Two bell cranks on one side of a mower must swing together, so a link joins their upper ends, which take 12 mm pins 430 mm apart, are 41 mm wide over their bushes and are rounded to 14.5 mm about the pins. An actuator pushes this link lengthwise with 2,500 N at a trunnion 259 mm behind the front pin and 57 mm above the pins' line, held in two upright lugs 42 mm wide overall, and a 300 N gas spring has its M6 stud on the outboard side, 92 mm behind the front pin and 7 mm above that line. At the lowest position fixed parts stand 17 mm below the pins; 600 links a year work in dust and rain.

A channel with its back upward does three jobs: its flanges hold the pins on both sides of the cranks, its back takes the trunnion's lugs, and water runs out below. I saw it from 50 × 30 × 4 channel in S235, 458 mm long.

Inside it is 42 mm wide, which leaves 0.5 mm on each side of the cranks. The 12.2 mm pin holes are 15 mm below the inside of the back, so the cranks' rounded ends just turn under it. The flanges end 11 mm below the pins, 6 mm clear of the fixed parts.

The push acts 57 mm above the pins and, at the lowest cut, also slopes downward. It bends the bar with at most 140 N m: 140,000 / 1,716 = 82 MPa. Two 6.5 mm stud holes lie symmetrically and go through both flanges, so the bar fits either side and either way round.

CAD program (OpenSCAD, mm):

```openscad
// Coupling bar, drawn lying on its back: z = 0 is the back's outer face, x = 0 the front end, and the front pin is at x = 14, z = 19.

$fn = 96;
eps = 0.01;

PLATE = 4;
PIVOT_X = [-370, 60];
PIVOT_Z = 391;
CRANK_TOP = [12, 82];
BAR_W = 50;
BAR_H = 30;
BAR_OVER = 14;
BAR_PIN_AT = 11;
BAR_X = [for (x = PIVOT_X) x + CRANK_TOP[0]];
BAR_Z = PIVOT_Z + CRANK_TOP[1];
BAR_TOP = BAR_Z - BAR_PIN_AT + BAR_H;
GAS_HEAD = [-266, 480];

BAR_L = BAR_X[1] - BAR_X[0] + 2 * BAR_OVER;

module across(x, z, d, w) {
    translate([x, 0, z])
        rotate([90, 0, 0])
            cylinder(d = d, h = w + 2 * eps, center = true);
}

module bar() {
    difference() {
        translate([0, -BAR_W / 2, 0])
            cube([BAR_L, BAR_W, BAR_H]);
        translate([-eps, -BAR_W / 2 + PLATE, PLATE])
            cube([BAR_L + 2 * eps, BAR_W - 2 * PLATE, BAR_H]);

        for (x = [BAR_OVER, BAR_L - BAR_OVER])
            across(x, BAR_H - BAR_PIN_AT, 12.2, BAR_W);
        for (x = [GAS_HEAD[0], BAR_X[0] + BAR_X[1] - GAS_HEAD[0]])
            across(x - BAR_X[0] + BAR_OVER, BAR_TOP - GAS_HEAD[1], 6.5, BAR_W);
    }
}

bar();
```
